- Needed: 2,000 a year, to close the rear end of a servo motor and protect its position sensor. A fitter takes it off for service.
- Datum: joint face and shaft axis.
- Housing: seat 142 mm across and at least 7 mm deep in front of the joint; M5 threads at ±61/±47.5 mm, 14 mm deep; a 3 mm dowel at 72/−32 mm that stands out 4 mm.
- Housing outline: a hexagon 156 mm across its side flats, with a 78 mm wide land on top and a foot below.
- Turning shaft: its end stands 13.5 mm behind the joint. Sensor clamps and leads surround it, within 60 mm of the axis.
- Room behind the joint: 25 mm, screw heads included.
- Load: knocks and the seal's squeeze only.
- Welding dust and splashes, IP54; up to 120 °C.

The cover needs a tight joint and a hollow deep enough for the turning shaft. It is a gravity die casting in A356, drafted 2° so that it leaves the die, then turned on the spigot and joint face.

It stands 18 mm behind the joint with a 3.5 mm rear wall. That leaves the shaft end 1 mm of air, which is close but enough for a shaft fixed at this end. The 7 mm spigot carries a groove 139 mm across, which squeezes a 2 mm O-ring by a quarter in the 142 mm seat.

Four 5.5 mm holes pass through solid metal outside the O-ring, so the screws need no seals. Side lobes follow the hexagon and give these holes their metal. The dowel's hole is blind.

An O-ring holds a cover fast, so two notches 1.5 mm deep break the edge of the joint and take a lever.

The model, in CadQuery:

```python
"""Rear cover. z = 0 is the joint face."""

from math import cos, radians, sin, tan
import cadquery as cq

CLEARANCE = {3: 3.4, 4: 4.5, 5: 5.5, 6: 6.6}
DRILL_POINT = 140
LEAD_IN = 0.5
SPIGOT_PLAY = 0.06
DOWEL_DEPTH = 6
DOWEL_HOLE_D = 3.2
FLANGE = 165
AXIS_H = FLANGE / 2
BODY_AF, BODY_CORNER_R = 156, 9
LAND_W, LAND_H, LAND_EDGE_R = 78, 79, 1
LEDGE_W, LEDGE_H, LEDGE_R = 82, 68, 0.6
FLANGE_CORNER_D = 211
CAST_R = 3
SEAT_D = 142
INNER_SPIGOT_L = 7
GROOVE_D = 139
GROOVE_W = 2.8
GROOVE_AT = 3.5
END_DOWEL_AT = (72, -32)
COVER_L, COVER_D, COVER_STUB_L = 18, 154, 5
COVER_BEVEL_L, COVER_BEVEL = 3.5, 15
COVER_SPAN = (122, 95)
COVER_WALL, COVER_ROOM_D = 3.5, 132
PRY_PCD, PRY_ANGLE, PRY_D, PRY_DEPTH = 161, 51, 12, 1.5  # two notches to lever the cover off its O-ring
DIE_STOCK, DIE_DRAFT = 1.5, 2


def bolt_circle(diameter, count, start):
    angles = [radians(start + 360 / count * k) for k in range(count)]
    return [(diameter / 2 * cos(angle), diameter / 2 * sin(angle)) for angle in angles]


def four_corners(width, height):
    return [(sx * width / 2, sy * height / 2) for sx, sy in ((1, 1), (-1, 1), (-1, -1), (1, -1))]


COVER_SCREWS = four_corners(*COVER_SPAN)
PRY_NOTCHES = bolt_circle(PRY_PCD, 2, PRY_ANGLE)


def turned(points):
    """A turned shape from its half section in (radius, z) points."""
    return cq.Workplane("XZ").polyline(points).close().revolve(360, (0, 0, 0), (0, 1, 0))


def rounded_outline(corners, radius, z):
    """A polygon at height z with all its corners rounded."""
    outline = cq.Sketch().polygon(corners + corners[:1]).vertices().fillet(radius)
    return outline.moved(cq.Location((0, 0, z)))


def drilled(diameter, depth):
    """A blind hole with the drill's point, from z = 0 down."""
    point = diameter / 2 / tan(radians(DRILL_POINT / 2))
    return turned([(0, 0), (0, -depth - point), (diameter / 2, -depth), (diameter / 2, 0)])


def stub(width, height, corner_r):
    """A drafted block from the parting face down to the end of the stubs."""
    inset = (COVER_STUB_L + DIE_STOCK) * tan(radians(DIE_DRAFT))
    return (
        cq.Workplane("XY")
        .placeSketch(
            rounded_outline(four_corners(width, height), corner_r, DIE_STOCK),
            rounded_outline(four_corners(width - 2 * inset, height - 2 * inset), corner_r - inset, -COVER_STUB_L),
        )
        .loft(ruled=True)
    )


def rear_cover_casting():
    """The gravity die casting with its machining stock; it parts at z = DIE_STOCK."""
    side_l, tip, floor = COVER_L + DIE_STOCK - COVER_BEVEL_L, INNER_SPIGOT_L + DIE_STOCK, COVER_WALL - COVER_L
    lean = tan(radians(DIE_DRAFT))
    side_inset = side_l * lean
    end_inset = side_inset + COVER_BEVEL_L * tan(radians(COVER_BEVEL))
    levels = [(DIE_STOCK, 0), (DIE_STOCK - side_l, side_inset), (-COVER_L, end_inset)]

    # Side lobes that follow the hexagon
    lobes = (
        cq.Workplane("XY")
        .placeSketch(*[
            rounded_outline(
                bolt_circle((BODY_AF - 2 * inset) / cos(radians(30)), 6, 30), BODY_CORNER_R - inset, z
            )
            for z, inset in levels
        ])
        .loft(ruled=True)
    )
    top, bottom = LAND_W / 2 - 1, LAND_W / 2 - 1 + 2 * COVER_L * lean
    gap = (
        cq.Workplane("XZ")
        .polyline([(-top, DIE_STOCK), (top, DIE_STOCK),
                   (bottom, DIE_STOCK - 2 * COVER_L), (-bottom, DIE_STOCK - 2 * COVER_L)])
        .close()
        .extrude(BODY_AF, both=True)
    )

    # Disc and spigot
    spigot_r = SEAT_D / 2 + DIE_STOCK
    disc = turned([
        (0, -COVER_L),
        (COVER_D / 2 - end_inset, -COVER_L),
        (COVER_D / 2 - side_inset, DIE_STOCK - side_l),
        (COVER_D / 2, DIE_STOCK),
        (spigot_r, DIE_STOCK),
        (spigot_r - INNER_SPIGOT_L * lean, tip),
        (0, tip),
    ])

    # Stubs that carry on the land, the foot and their ledges
    land = stub(LAND_W, LAND_H + AXIS_H, LAND_EDGE_R).translate((0, (LAND_H - AXIS_H) / 2, 0))
    ledges = stub(LEDGE_W, 2 * LEDGE_H, LEDGE_R)

    # Resolver room
    room = turned([
        (0, floor),
        (COVER_ROOM_D / 2 - (tip - floor) * lean, floor),
        (COVER_ROOM_D / 2, tip),
        (0, tip),
    ]).edges("<Z").fillet(CAST_R)

    return lobes.cut(gap).union(disc).union(land).union(ledges).cut(room)


# Machining of the joint face and the spigot with its O-ring groove
outside, past = FLANGE_CORNER_D / 2, 2 * INNER_SPIGOT_L
seat_r = (SEAT_D - SPIGOT_PLAY) / 2
near, far = GROOVE_AT - GROOVE_W / 2, GROOVE_AT + GROOVE_W / 2
turning = turned([
    (0, INNER_SPIGOT_L),
    (seat_r - LEAD_IN, INNER_SPIGOT_L),
    (seat_r, INNER_SPIGOT_L - LEAD_IN),
    (seat_r, far),
    (GROOVE_D / 2, far),
    (GROOVE_D / 2, near),
    (seat_r, near),
    (seat_r, 0),
    (outside, 0),
    (outside, past),
    (0, past),
])
dowel_hole = drilled(DOWEL_HOLE_D, DOWEL_DEPTH)

cover = (
    rear_cover_casting()
    .cut(turning)
    .cut(dowel_hole.translate((*END_DOWEL_AT, 0)))
    .copyWorkplane(cq.Workplane("XY"))
    .pushPoints(COVER_SCREWS)
    .hole(CLEARANCE[5])
    .copyWorkplane(cq.Workplane("XY"))
    .pushPoints(PRY_NOTCHES)
    .hole(PRY_D, PRY_DEPTH)
)

result = cover
```
